- Joins a robot's forearm tube to the cast housing of its wrist joint, on one axis. Distances run from the housing's end face toward the tube.
- Housing: 76 mm bore, 16 mm deep. Eight radial countersunk M4 screws sit 7 mm inside the face. A 3 mm pin stands 2 mm proud of the face, 41 mm off the axis, at an angle midway between two screws.
- A rubber band, 88 mm inside, covers those screws and runs 2 mm past the face.
- Tube: aluminium, 88.9 × 5 mm, its end turned to 88.0 mm; it ends at 42 mm. Its eight radial M5 threads lie at 71 mm, in line with the M4 screws.
- Three cables pass through; keep 60 mm clear.
- Load if the arm is blocked: 190 N·m bending, or 380 N·m torsion.
- Indoor use, visible, 200 a year.

Everything here is round, so the cone is turned from thick 6061-T6 tube, drilled in a jig and painted. Spigot, shoulder and socket are masked, as paint would fill their fits and weaken the bond.

At the housing end, a 75.96 mm spigot, 15 mm long, has a 6 mm wall threaded for the eight M4 screws. A blocked arm puts 380 / (8 × 0.038) = 1.25 kN across each, or 142 MPa of shear. A 3.04 mm hole in the shoulder takes the pin and clocks the part. Next to it, a 2 mm land at 88 mm diameter carries the band's edge.

At the other end, a socket 88.1 mm wide and 45 mm deep leaves 0.05 mm all round for epoxy. Torsion loads the bond with only 0.7 MPa. Eight countersunk M5 screws clock the tube and back the bond.

The outside swells from 92 to 99 mm, which leaves 5.45 mm of wall round the socket. The narrowest bore is 64 mm, enough for the cables. A shallow groove round the collar leaves 4.65 mm there.

The part in build123d (millimetres):

```python
"""Wrist cone. z points toward the tube; z = 0 lies 2 mm past the housing's end face."""

import math
from dataclasses import dataclass
from functools import cache
from build123d import *

SEAM = 1
FIT = 0.02
EPOXY = 0.05
FORE_TUBE_D = 88.9
TUBE_WALL = 5
COLLAR_SCREWS = 8
COLLAR_SCREW_Z = 16
FORE_SOCKET = 45
TUBE_SKIM = 0.45
WRIST_CONE = 85
FORE_COLLAR_R = 49.5
COLLAR_GROOVE_Z = 25
GROOVE_W = 2.5
GROOVE_DEPTH = 0.8
CLEAR = {3: 3.4, 4: 4.5, 5: 5.5, 6: 6.6, 8: 9, 10: 11, 12: 13.5}
CAP_HEAD = {3: 5.5, 4: 7, 5: 8.5, 6: 10, 8: 13, 10: 16, 12: 18}
SUNK_HEAD = 2.24
DOWN = (Align.CENTER, Align.CENTER, Align.MAX)


@dataclass(frozen=True)
class Size:
    """One size of joint. z runs from the seam at its output toward its cap, and its neck points to -x. Screws are (count, thread, length)."""

    name: str
    r: float  # housing
    wall: float
    lobe: tuple  # x, y and radius of the two arcs that swell it into an egg
    swell_z: float
    neck_z: float
    neck: float
    rim_z: float
    top_z: float
    crown: float  # cap
    cap_wall: float
    cap_screws: tuple
    cap_pillar: int
    band_w: float  # seam at the neck
    plug_r: float
    plug_wall: float
    plug_l: float
    neck_screws: tuple
    neck_screw_z: float
    neck_pin: tuple  # diameter, length
    seal: tuple  # inner radius, outer radius, width
    roller: tuple  # crossed roller bearing: bore radius, race radius, outer radius, width
    roller_r: float
    roller_screws: tuple
    bulkhead: float
    gear: int  # strain wave set
    spline: tuple  # circular spline: cup radius, pilot radius, outer radius, width
    ring_r: float
    ring_screws: tuple
    ring_grip: float
    ring_washer: tuple  # bore, outside, thickness
    o_ring: tuple  # cord, and the depth and width of its rebate
    boss_t: float  # of the flexspline
    nut_t: float
    hub_r: float
    hub_screws: tuple
    hub_pins: tuple  # circle radius, diameter, length
    clamp_t: float
    case_r: float  # motor
    case_front: float
    stack: float
    stator: tuple  # bore radius, outer radius, length of the end turns
    rotor_r: float
    ball: tuple  # bore radius, outer radius, width
    snap: tuple  # snap ring: groove depth, thickness, radial width
    lip_seal: tuple  # outer radius, width
    shaft_bore: float
    shield_t: float
    brake: tuple  # disc radius, screw circle radius, outer radius, length
    brake_screw: int
    small_screw: int
    pillar: int
    tube: tuple  # bore radius, end radius, stock radius
    tail_r: float
    lead_hole: float
    phase_d: float
    wire_d: float

    carrier_t = 4
    board_pillar = 6
    plug_lip = 2

    roller_z = property(lambda s: s.seal[2] + 1)
    bulkhead_z = property(lambda s: s.roller_z + s.roller[3])
    spline_z = property(lambda s: s.bulkhead_z + s.bulkhead)
    case_z = property(lambda s: s.spline_z + s.spline[3])
    room_z = property(lambda s: s.case_z + s.case_front)
    stack_z = property(lambda s: s.room_z + 2 + s.stator[2])
    shield_z = property(lambda s: s.stack_z + s.stack + s.stator[2] + 3)
    front_ball_z = property(lambda s: s.room_z - s.ball[2])
    rear_ball_z = property(lambda s: s.brake_z - s.ball[2])
    journal_z = property(lambda s: s.brake_z + s.snap[1] + SNAP_PLAY + 5 * s.snap[0])
    lead_z = property(lambda s: s.shield_z - 3 - s.lead_hole / 2)
    brake_z = property(lambda s: s.shield_z + s.shield_t)
    tail_z = property(lambda s: s.brake_z + s.brake[3])
    carrier_z = property(lambda s: s.brake_z + s.pillar)
    board_z = property(lambda s: s.carrier_z + s.carrier_t + s.board_pillar)
    well_z = property(lambda s: s.carrier_z + s.carrier_t + s.cap_pillar)
    pillar_r = property(lambda s: (s.stator[1] + s.case_r) / 2)
    nose_r = property(lambda s: s.ball[0] - 1)
    band_r = property(lambda s: s.r - 3)
    neck_face = property(lambda s: s.neck - s.plug_lip)
    neck_pin_at = property(lambda s: ((s.plug_r + s.band_r) / 2, 0))
    ring_head_z = property(lambda s: s.case_z + s.ring_grip - s.ring_screws[2])
    ring_seat_z = property(lambda s: s.ring_head_z + s.ring_washer[2])
    ring_seat_d = property(lambda s: s.ring_washer[1] + 1)
    roller_head_z = property(lambda s: s.roller_z + s.roller_screws[1] + 0.5)
    roller_grip = property(lambda s: s.roller_head_z + s.roller_screws[2] - s.bulkhead_z)
    relief_r = property(lambda s: s.roller[1] + 1)
    boss_r = property(lambda s: round(s.hub_r + 0.8 * s.hub_screws[1]))
    nut_z = property(lambda s: s.bulkhead_z + s.boss_t)
    pilot_z = property(lambda s: s.bulkhead_z + s.hub_screws[1])
    tube_z = property(lambda s: s.pilot_z - 12)
    hub_head_z = property(lambda s: s.nut_z + s.nut_t - s.hub_screws[2])
    hub_pin_z = property(lambda s: s.nut_z - 0.2 - s.hub_pins[2])
    hub_pin_shank = property(lambda s: math.floor(s.roller_z - s.hub_pin_z))
    hub_seat_z = property(lambda s: s.hub_head_z + s.clamp_t)
    clamp_r = property(lambda s: s.hub_r + CAP_HEAD[s.hub_screws[1]] / 2 + 1)
    tube_end_z = property(lambda s: s.carrier_z + s.carrier_t + 2)
    offset = property(lambda s: s.neck_z + s.neck + SEAM)
    cap_points = property(lambda s: [(x, side * y) for x, y in s.cap_screws for side in (1, -1)])


SMALL = Size("Small", r=47, wall=4, lobe=(19, 6, 44), swell_z=22, neck_z=82, neck=62, rim_z=120, top_z=176, crown=8, cap_wall=2, cap_screws=((-27, 27), (38, 36)), cap_pillar=18,
             band_w=14.7, plug_r=38, plug_wall=6, plug_l=15, neck_screws=(8, 4, 12), neck_screw_z=7, neck_pin=(3, 8), seal=(38, 43, 5),
             roller=(8, 31, 42, 13), roller_r=38.5, roller_screws=(12, 3, 16), bulkhead=21.5,
             gear=20, spline=(25, 27, 35, 8), ring_r=31, ring_screws=(12, 3, 30), ring_grip=7.5, ring_washer=(3.6, 7.5, 1), o_ring=(1, 0.75, 1.3),
             boss_t=3, nut_t=5, hub_r=12, hub_screws=(8, 5, 35), hub_pins=(13.5, 3, 27.5), clamp_t=2,
             case_r=37, case_front=18.5, stack=26, stator=(18, 30, 6), rotor_r=14, ball=(10, 16, 7), snap=(0.4, 1.2, 1.75), lip_seal=(15, 4), shaft_bore=7.5, shield_t=6,
             brake=(19, 23.5, 27, 14), brake_screw=16, small_screw=3, pillar=28, tube=(5, 6, 7), tail_r=9, lead_hole=5.5, phase_d=1.6, wire_d=2)
SNAP_PLAY = 0.1


def on_level(points, z, flip=False):
    """Places at height z whose own -z points down, or up if flipped."""
    return [Pos(x, y, z) * Rot(180 if flip else 0, 0, 0) for x, y in points]


def radial(r, z, count, start=None):
    """Places round a cylinder, each with its z pointing outward."""
    return [Rot(0, 0, (180 / count if start is None else start) + 360 * k / count) * Pos(r, 0, z) * Rot(0, 90, 0) for k in range(count)]


def chamfered(profile):
    """The corners (r, z) of a turned profile; a third number is a chamfer on that corner."""
    out = []
    for k, (r, z, *size) in enumerate(profile):
        for other in (profile[k - 1], profile[(k + 1) % len(profile)]) if size else ():
            way = math.hypot(other[0] - r, other[1] - z)
            out.append((r + (other[0] - r) * size[0] / way, z + (other[1] - z) * size[0] / way))
        out += [] if size else [(r, z)]
    return out


def half_section(profile):
    return Face(Wire.make_polygon([(r, 0, z) for r, z in chamfered(profile)]))


def ring(inner, outer, z0, z1):
    return [(inner, z0), (outer, z0), (outer, z1), (inner, z1)]


def drilled(places, d, depth):
    with Locations(*places):
        Cylinder(d / 2, depth, align=DOWN, mode=Mode.SUBTRACT)


def countersunk(places, m, depth):
    head, hole, over = m * SUNK_HEAD / 2, CLEAR[m] / 2, 1.3
    tool = Solid.revolve(half_section([(0, over), (head + over, over), (hole, hole - head), (hole, -depth), (0, -depth)]), 360, Axis.Z)
    with Locations(*places):
        add(tool, mode=Mode.SUBTRACT)


def plug(s, z):
    """The spigot that goes into a neck, toward -z from the band's outer end at z."""
    face, end = z - s.plug_lip, z - s.plug_lip - s.plug_l
    return [(s.plug_r - s.plug_wall, end, 0.5), (s.plug_r - FIT, end, 0.8), (s.plug_r - FIT, face), (s.band_r, face), (s.band_r, z)]


def plug_holes(s, z):
    return radial(s.plug_r, z - s.plug_lip - s.neck_screw_z, s.neck_screws[0])


def lip_hole(s, z):
    """In a spigot's shoulder, for the neck's pin."""
    return on_level([s.neck_pin_at], z - s.plug_lip, flip=True)


def collar(r, tube_d, depth, z, way):
    """The socket for a link tube, whose mouth is at z and faces way (1 or -1). Epoxy carries the moment, at 0.7 MPa if the arm is blocked; the screws clock the tube and back the bond."""
    seat = tube_d / 2 - TUBE_SKIM + EPOXY
    return [(r, z, 0.8), (seat, z, 0.5), (seat, z - way * depth), (tube_d / 2 - TUBE_WALL, z - way * depth)]


def collar_places(r, z):
    return radial(r, z, COLLAR_SCREWS)


def groove(r, z):
    """Round a turned piece of radius r: that radius, its floor's, from and to."""
    return r, r - GROOVE_DEPTH, z - GROOVE_W / 2, z + GROOVE_W / 2


def grooved(r, floor, z0, z1):
    revolve(half_section(ring(floor, r + 1, z0, z1)), Axis.Z, mode=Mode.SUBTRACT)


def wrist_cone_profile():
    s = SMALL
    return [*plug(s, 0), (s.r - 1, 0, 0.5), (s.r - 1, 20), (FORE_COLLAR_R, 40), *collar(FORE_COLLAR_R, FORE_TUBE_D, FORE_SOCKET, WRIST_CONE, 1), (FORE_TUBE_D / 2 - TUBE_WALL, 12), (s.plug_r - s.plug_wall, 3)]


def link_cone(s, profile, r, length):
    with BuildPart() as piece:
        revolve(half_section(profile), Axis.Z)
        grooved(*groove(r, length - COLLAR_GROOVE_Z))
        drilled(plug_holes(s, 0), s.neck_screws[1], s.plug_wall + 1)
        drilled(lip_hole(s, 0), s.neck_pin[0] + 2 * FIT, s.plug_lip + 2)
        countersunk(collar_places(r - 0.3, length - COLLAR_SCREW_Z), 5, 8)
    return piece.part


@cache
def make_wrist_cone():
    return link_cone(SMALL, wrist_cone_profile(), FORE_COLLAR_R, WRIST_CONE)


result = make_wrist_cone()
```
